- Foot of a vertical multistage water pump. It leads pipe water up to the first impeller, and returns the water that comes down outside the stages.
- Datum: floor and shaft axis; x across the pipe, y along it. Millimetres.
- Pipe flanges: EN 1092-2 DN 50 PN 16, faces at y ±150, suction at −y, axis 90 high.
- Anchors: four M12, 215 (x) by 130 (y).
- Pressure sleeve: 166 outside, 162.5 bore, ends at height 132; O-ring 166 × 3.
- Stages: a 72 spigot with a 58 inlet rests at height 120. One lug, 26.5 wide at x −61, its underside at height 114.5, must not turn.
- Four M12 staybolts on a 148 square reach down to height 125, at 15 kN each.
- Drain plug: G1/2 at height 82, head seated at x 98; its 13.8 stem, ending at x 66, parts suction from discharge. O-rings: 17.5 × 2.5 under the head, 10 × 2.5 on the stem at x 71.5.
- 16 bar, 24 on test; 90 °C water; hosed floors.
- 6,000 a year.

Suction and discharge have to pass each other inside one low body, so I cast it in iron round sand cores and machine the faces, seats and holes.

- **Water ways:** the suction passage widens from 50 to 58 mm as it bends up into the well. The discharge gallery wraps round it.
- **Walls:** 8 mm round the gallery. Taken roughly as a strip held above and below the 62 mm high gallery, a side sees 1.6 × 62²/(2 × 8²) = 48 MPa, or 72 MPa on test.
- **Staybolts:** above height 121 the gallery narrows to a round 158 mm opening, which leaves solid iron round the 24 mm deep threads.
- **Sleeve seat:** a 170.8 mm groove squeezes the 3 mm cord to 2.4 mm.
- **Lug:** two ribs 29.5 mm apart hold it against the swirl.
- **Drain:** a duct across the gallery lets one port reach the suction side. Some 12 to 18 mm of water stays below the drain openings.

The flange holes are 18 mm, where the standard gives 19; M16 bolts still pass.

The model, in CadQuery:

```python
"""Base."""

import math
import cadquery as cq

DRAFT, CAST_R = 1.5, 3  # degrees from the parting, and the radius of inside corners
SLOPE = math.tan(math.radians(DRAFT))
SEAT_PAD = 1  # the machined seat of the drain plug stands proud of the cast skin
LEAD_IN = 1  # depth of the 30 degree mouth of a seat
LEAD_OUT = LEAD_IN * math.tan(math.radians(30))
DIE_DRAFT = 1
PORT_Z = 90
PORT_SPAN = 300  # suction at -y, discharge at +y
FLANGE_D, FLANGE_T = 165, 25  # EN 1092-2 DN 50 PN 16/25, flat face
FLANGE_PCD, FLANGE_HOLE, FLANGE_EDGE = 125, 18, 1
MOUTH_D, MOUTH_DEPTH = 62, 22
PASSAGE_D = 50
NECK_D, FLANGE_HUB_D, FLANGE_HUB_H = 78, 92, 5
BASE_H, BASE_HALF, BASE_CORNER_R = 145, 93, 11
BASE_WALL, BASE_FLOOR = 8, 11
FOOT_L, FOOT_W, FOOT_T, FOOT_R = 252, 158, 23, 18
FOOT_HOLES, FOOT_HOLE = (215, 130), 13.5
FOOT_RELIEF_W, FOOT_RELIEF_H = 86, 4
ARCH_W, ARCH_TOP_W, ARCH_H = 154, 130, 44
WELL_D, THROAT_R = 58, 4  # the well under the first impeller, and the inside of the bend that leads to it
BEND_Y, BEND_Z = -WELL_D / 2 - THROAT_R, PORT_Z + PASSAGE_D / 2 + THROAT_R
BEND_FOOT, BEND_WAIST = (-30, 30), (-7, 38)  # the iron round the bend: centre and radius on the floor and at the ports
DUCT_Y, DUCT_WEB = -25, 44  # the iron round the suction passage, which joins the floor to the roof
WELL_SEAT_D, WELL_SEAT_Z, WELL_SEAT_DEPTH = 72.2, 120, 5
WELL_TOP = WELL_SEAT_Z + WELL_SEAT_DEPTH
GALLERY_D, GALLERY_FLOOR_Z, GALLERY_ROOF_Z = 158, 59, 121  # the discharge gallery round the well
STOP_RIB_X, STOP_RIB_GAP, STOP_RIB_TOP = -54, 29.5, 130  # two ribs take one of the stack's lugs between them, against the water's swirl
DRAIN_Z, DRAIN_X, DRAIN_BOSS_W = 82, 97, 38
DRAIN_DUCT_X, DRAIN_DUCT_D, DRAIN_WAY_D = 77, 25, 10  # a duct across the gallery lets the one port drain the suction side too
SLEEVE_D = 166
SLEEVE_Z = 132
SLEEVE_SEAT_D = SLEEVE_D + 0.2
SLEEVE_CORD, SLEEVE_GROOVE_W, SLEEVE_RING_IN = 3, 4, 6.5  # O-ring, its groove, and its distance from the sleeve's end
SLEEVE_GROOVE_D = SLEEVE_D + 1.6 * SLEEVE_CORD
STAY_XY = 74
STAY_D = 12
STAY_TAP = 24
G_HALF = 20.96
G_HALF_DRILL = 19
PORT_TAP = 18
DRAIN_DEPTH = 22
PLUG_SEAT_D = 29
PLUG_NECK_D = 17.5
PLUG_NECK_L = 3.4
PLUG_CORD = 2.5
PLUG_RING_SEAT_D = PLUG_NECK_D + 1.6 * PLUG_CORD
STEM_NECK_D = 10
STEM_SEAT_DEPTH = 35
STEM_SEAT_D = STEM_NECK_D + 1.6 * PLUG_CORD
PITCH = {5: 0.8, 6: 1, 10: 1.5, 12: 1.75}
TAP_DRILL = {5: 4.2, 6: 5, 10: 8.5, 12: 10.2}
DRILL_POINT = 140


def outline(*corners, plane="XZ"):
    """A closed outline through corners (u, v), or (u, v, radius) where it is rounded."""
    points = [corner[:2] for corner in corners]
    sketch = cq.Sketch().polygon(points + points[:1])
    for u, v, *radius in corners:
        if radius:
            sketch = sketch.reset().vertices(cq.selectors.NearestToPointSelector((u, v, 0))).fillet(radius[0])
    return cq.Workplane(plane).placeSketch(sketch.reset())


def bow_radius(half, corner_xy, corner_r):
    """The radius of the sides of a bowed square."""
    rise = half - corner_xy
    return (rise**2 + corner_xy**2 - corner_r**2) / (2 * (rise - corner_r))


def bowed_square(half, corner_xy, corner_r, z=0):
    """A square whose sides bow out to half and run smoothly into round corners about (corner_xy, corner_xy)."""
    centre, corner = cq.Vector(half - bow_radius(half, corner_xy, corner_r), 0), cq.Vector(corner_xy, corner_xy)
    blend = corner + (corner - centre).normalized() * corner_r
    nose = corner + corner.normalized() * corner_r
    square = cq.Workplane("XY", origin=(0, 0, z)).moveTo(blend.x, -blend.y)
    for cos, sin in ((1, 0), (0, 1), (-1, 0), (0, -1)):
        side_mid, side_end, nose_mid, nose_end = [
            (x * cos - y * sin, x * sin + y * cos)
            for x, y in ((half, 0), (blend.x, blend.y), (nose.x, nose.y), (blend.y, blend.x))
        ]
        square = square.threePointArc(side_mid, side_end).threePointArc(nose_mid, nose_end)
    return square.close()


def turned(*corners):
    """The solid of an outline about z."""
    return outline(*corners).revolve(360, (0, 0, 0), (0, 1, 0))


def lofted(*sections):
    """The smooth solid through circles, each given by its place and radius."""
    return cq.Workplane(obj=cq.Solid.makeLoft(
        [cq.Wire.makeCircle(radius, cq.Vector(0, 0, 0), cq.Vector(0, 0, 1)).moved(place) for place, radius in sections]))


def at(part, *places):
    """Copies of a part in their places."""
    return cq.Workplane("XY").newObject([part.val().moved(place) for place in places])


def joined(body, part, radius):
    """The body with a part added, and a fillet where the two meet."""
    old = cq.Compound.makeCompound(body.edges().vals() + part.edges().vals())
    return (
        body.union(part)
        .edges()
        .filter(lambda edge: old.distance(cq.Vertex.makeVertex(*edge.positionAt(0.5).toTuple())) > 0.01)
        .fillet(radius)
    )


def drilled_depth(d, depth, run_on=math.inf):
    return depth + min(2 * PITCH[d], run_on)


def drill_point(d, z, angle=DRILL_POINT):
    """The end of a hole that is drilled from above, and has its full diameter down to z."""
    return [(d / 2, z), (0, z - d / 2 / math.tan(math.radians(angle / 2)))]


def tapped_hole(d, depth, run_on=math.inf):
    """A blind thread under z = 0, with the drilled hole that runs on below it."""
    return turned((0, 0), (d / 2, 0), (d / 2, -depth), (TAP_DRILL[d] / 2, -depth), *drill_point(TAP_DRILL[d], -drilled_depth(d, depth, run_on)))


def boss(d, height, draft=DIE_DRAFT):
    """Its top, d across, is z = 0."""
    return turned((0, 0), (d / 2, 0), (d / 2 + height * math.tan(math.radians(draft)), -height), (0, -height))


STAY_PLACES = [cq.Location((x, y, BASE_H)) for x in (-STAY_XY, STAY_XY) for y in (-STAY_XY, STAY_XY)]
BOTH_SIDES = [cq.Location((0, 0, 0)), cq.Location((0, 0, 0), (0, 0, 1), 180)]
SUCTION, DISCHARGE = [side * cq.Location((0, -PORT_SPAN / 2, PORT_Z), (1, 0, 0), 90) for side in BOTH_SIDES]
DRAIN_PORT = cq.Location((DRAIN_X + SEAT_PAD, 0, DRAIN_Z), (0, 1, 0), 90)


def plug_port(depth):
    """An ISO 228 G1/2 port under z = 0, with a smooth mouth for the plug's O-ring."""
    mouth = PLUG_RING_SEAT_D / 2
    return turned((0, 0), (mouth + LEAD_OUT / 2, 0), (mouth, -LEAD_IN / 2), (mouth, -PLUG_NECK_L), (G_HALF / 2, -PLUG_NECK_L), (G_HALF / 2, -PORT_TAP),
                  (G_HALF_DRILL / 2, -PORT_TAP), *drill_point(G_HALF_DRILL, -depth))


def drain_way():
    """From the floor of the drain port: the seat of the plug's stem, and the hole that runs on into the suction bend."""
    seat, mouth = STEM_SEAT_D / 2, -DRAIN_DEPTH
    floor = (DRAIN_WAY_D - STEM_SEAT_D) / 2 / math.tan(math.radians(DRILL_POINT / 2)) - STEM_SEAT_DEPTH
    return turned((0, mouth), (seat + 2 * LEAD_OUT, mouth), (seat, mouth - 2 * LEAD_IN), (seat, -STEM_SEAT_DEPTH), (DRAIN_WAY_D / 2, floor),
                  *drill_point(DRAIN_WAY_D, DRAIN_WAY_D - DRAIN_X))


def seat_pad(d, draft=11):
    """The raised seat of the drain plug, under z = 0."""
    return boss(d, SEAT_PAD, draft)


def base_passage(length):
    """It runs in from a flange's face at z = 0."""
    mouth, bore = MOUTH_D / 2, PASSAGE_D / 2
    return turned((0, 0), (mouth, 0), (mouth, -MOUTH_DEPTH, CAST_R), (bore, bore - mouth - MOUTH_DEPTH, CAST_R), (bore, -length), (0, -length))


def base_suction():
    """The passage from the suction flange, and the widening bend that turns the water up into the well."""
    bend = []
    for angle in range(0, 91, 15):
        d = WELL_D + (PASSAGE_D - WELL_D) * math.sin(math.radians(angle)) ** 2
        place = cq.Location((0, BEND_Y, BEND_Z), (1, 0, 0), -angle) * cq.Location((0, THROAT_R + d / 2, 0))
        bend.append((place, d / 2))
    well = cq.Workplane("XY", origin=(0, 0, BEND_Z)).circle(WELL_D / 2).extrude(WELL_TOP - BEND_Z)
    return lofted(*bend).union(well).union(at(base_passage(PORT_SPAN / 2 + BEND_Y), SUCTION))


def base_partition():
    """The gallery's floor, the iron round the suction passage and its bend, and the drain's duct."""
    wall, foot = BASE_WALL - 1, GALLERY_FLOOR_Z - BASE_WALL
    rim = (0, WELL_SEAT_D / 2 + wall)
    partition = lofted(*[
        (cq.Location((0, y, z), (0, 0, 1), 90), radius)
        for z, (y, radius) in ((foot, BEND_FOOT), (PORT_Z, BEND_WAIST), (WELL_SEAT_Z, rim), (BASE_H, rim))
    ])
    duct_r = PASSAGE_D / 2 + wall
    duct = (
        cq.Sketch()
        .circle(duct_r)
        .rect(DUCT_WEB, 2 * (PORT_Z - foot))
        .clean()
        .vertices(cq.selectors.BoxSelector((-DUCT_WEB / 2 - 1, -duct_r, -1), (DUCT_WEB / 2 + 1, duct_r, 1)))
        .fillet(2 * CAST_R)
        .reset()
    )
    partition = (
        partition
        .union(cq.Workplane("XZ", origin=(0, DUCT_Y, PORT_Z)).placeSketch(duct).extrude(BASE_HALF + DUCT_Y))
        .cut(cq.Workplane("XY", origin=(0, 0, WELL_TOP)).rect(4 * BASE_HALF, 4 * BASE_HALF).extrude(BASE_H))
        .faces("%BSPLINE")
        .edges()
        .filter(lambda edge: edge.BoundingBox().zlen > 0.1 and edge.Center().y < 0)
        .fillet(CAST_R + 1)
    )
    drain_duct = at(boss(DRAIN_DUCT_D, DRAIN_DUCT_X, DRAFT), cq.Location((DRAIN_DUCT_X, 0, DRAIN_Z), (0, 1, 0), 90))
    partition = joined(partition, drain_duct, CAST_R)
    inside = BASE_HALF - 1
    return (
        partition
        .union(cq.Workplane("XY", origin=(0, 0, foot)).rect(2 * BASE_HALF, 2 * BASE_HALF).extrude(BASE_WALL))
        .edges(cq.selectors.BoxSelector((-inside, -inside, GALLERY_FLOOR_Z - 0.1), (inside, inside, GALLERY_FLOOR_Z + 0.1)))
        .fillet(CAST_R)
    )


def stop_rib():
    return (
        outline((-BASE_HALF, PORT_Z), (STOP_RIB_X, GALLERY_ROOF_Z - 3, 4), (STOP_RIB_X, STOP_RIB_TOP, 4), (-BASE_HALF, STOP_RIB_TOP))
        .extrude(BASE_WALL / 2, both=True)
        .faces("|Y")
        .edges()
        .filter(lambda edge: edge.Center().x > 1 - BASE_HALF)
        .fillet(CAST_R)
    )


def base_gallery():
    """The room that gathers the water from the sleeve and leads it to the discharge flange."""
    room = (
        bowed_square(BASE_HALF - BASE_WALL, STAY_XY - 26, 26, GALLERY_FLOOR_Z)
        .extrude(GALLERY_ROOF_Z - GALLERY_FLOOR_Z)
        .faces("|Z")
        .edges()
        .fillet(CAST_R + 1)
        .union(cq.Workplane("XY", origin=(0, 0, GALLERY_ROOF_Z)).circle(GALLERY_D / 2).extrude(BASE_H - GALLERY_ROOF_Z))
        .union(at(base_passage(PORT_SPAN / 2), DISCHARGE))
        .cut(base_partition())
    )
    left, right = [cq.selectors.NearestToPointSelector((hand * DUCT_WEB, -BASE_HALF, PORT_Z)) for hand in (-1, 1)]
    room = (
        room.faces(left + right)
        .edges()
        .filter(lambda edge: abs(edge.Center().x) < DUCT_WEB and edge.BoundingBox().zlen > 1)
        .fillet(CAST_R - 0.5)
    )
    for hand in (-1, 1):
        room = room.cut(stop_rib().translate((0, hand * (STOP_RIB_GAP + BASE_WALL) / 2, 0)))
    return room


def base_hollow():
    """The open room under the floor, with an arch below each flange and a relief across the feet."""
    room = (
        bowed_square(BASE_HALF - BASE_WALL + 1, STAY_XY - 7, BASE_CORNER_R)
        .extrude(GALLERY_FLOOR_Z - BASE_FLOOR, taper=DRAFT)
        .faces(">Z")
        .edges()
        .fillet(CAST_R)
    )
    arch = outline((-ARCH_W / 2, 0), (ARCH_W / 2, 0), (ARCH_TOP_W / 2, ARCH_H, 12), (-ARCH_TOP_W / 2, ARCH_H, 12)).extrude(BASE_HALF + 2, both=True)
    wide, narrow = FOOT_RELIEF_W / 2, FOOT_RELIEF_W / 2 - FOOT_RELIEF_H
    relief = outline((-wide, 0), (wide, 0), (narrow, FOOT_RELIEF_H, CAST_R), (-narrow, FOOT_RELIEF_H, CAST_R), plane="YZ").extrude(FOOT_L / 2 + 2, both=True)
    return room.union(arch).union(relief)


def base_plan(z=0):
    return bowed_square(BASE_HALF, STAY_XY, BASE_CORNER_R, z)


def foot_plan():
    heel = STAY_XY + BASE_CORNER_R - 0.5
    return outline((STAY_XY, -heel), (FOOT_L / 2, -FOOT_W / 2, FOOT_R), (FOOT_L / 2, FOOT_W / 2, FOOT_R), (STAY_XY, heel), plane="XY")


def base_foot():
    """One foot, with the fillet in which it meets the wall."""
    low, high = [FOOT_T - SLOPE * (x - FOOT_HOLES[0] / 2) for x in (FOOT_L, -FOOT_L)]
    around = BASE_HALF + 1
    return (
        outline((-FOOT_L, 0), (FOOT_L, 0), (FOOT_L, low), (-FOOT_L, high))
        .extrude(FOOT_L, both=True)
        .union(base_plan().extrude(2 * FOOT_T))
        .edges(cq.selectors.BoxSelector((-around, -around, 1), (around, around, 2 * FOOT_T - 1), boundingbox=True))
        .fillet(CAST_R)
        .intersect(foot_plan().extrude(2 * FOOT_T))
    )


def base_nozzle():
    """A flange, with its face at z = 0, and its neck."""
    rim, hub, neck, length = FLANGE_D / 2, FLANGE_HUB_D / 2, NECK_D / 2, PORT_SPAN / 2 - STAY_XY
    return turned((0, 0), (rim - FLANGE_EDGE, 0), (rim, -FLANGE_EDGE), (rim, -FLANGE_T), (hub, -FLANGE_T), (hub, -FLANGE_T - FLANGE_HUB_H),
                  (neck, -FLANGE_T - FLANGE_HUB_H - 3, 5), (neck, -length), (0, -length))


def drain_boss():
    return (
        cq.Workplane(cq.Plane(origin=(DRAIN_X, 0, 0), xDir=(0, 0, 1), normal=(-1, 0, 0)))
        .center((DRAIN_Z + FOOT_T) / 2 - 1, 0)
        .slot2D(DRAIN_Z - FOOT_T + 2 + DRAIN_BOSS_W, DRAIN_BOSS_W)
        .extrude(BASE_WALL, taper=-2 * DRAFT)
        .faces(">X")
        .edges()
        .fillet(CAST_R)
        .union(at(seat_pad(PLUG_SEAT_D), DRAIN_PORT))
    )


def base_body():
    """The outside of the base; it leaves the sand to both sides of x = 0."""
    body = joined(base_plan().extrude(BASE_H), at(base_nozzle(), SUCTION, DISCHARGE), CAST_R + 1)
    body = body.union(at(base_foot(), *BOTH_SIDES))
    return joined(body, drain_boss(), 2)


base = base_body()
for room in (base_hollow(), base_gallery(), base_suction()):
    base = base.cut(room)
flange_holes = cq.Workplane("XY").polarArray(FLANGE_PCD / 2, 45, 360, 4).circle(FLANGE_HOLE / 2).extrude(-FLANGE_T)
base = base.cut(at(flange_holes, SUCTION, DISCHARGE))
for seat, floor, top in ((SLEEVE_SEAT_D / 2, SLEEVE_Z, BASE_H), (WELL_SEAT_D / 2, WELL_SEAT_Z, WELL_TOP)):
    base = base.cut(turned((0, floor), (seat, floor), (seat, top - LEAD_IN), (seat + LEAD_OUT, top), (0, top)))
base = (
    base
    .cut(cq.Workplane("XY", origin=(0, 0, SLEEVE_Z + SLEEVE_RING_IN)).cylinder(SLEEVE_GROOVE_W, SLEEVE_GROOVE_D / 2))
    .cut(at(tapped_hole(STAY_D, STAY_TAP), *STAY_PLACES))
    .cut(cq.Workplane("XY").rarray(*FOOT_HOLES, 2, 2).circle(FOOT_HOLE / 2).extrude(2 * FOOT_T))
    .cut(at(plug_port(DRAIN_DEPTH), DRAIN_PORT))
    .cut(at(drain_way(), DRAIN_PORT))
)

result = base
```
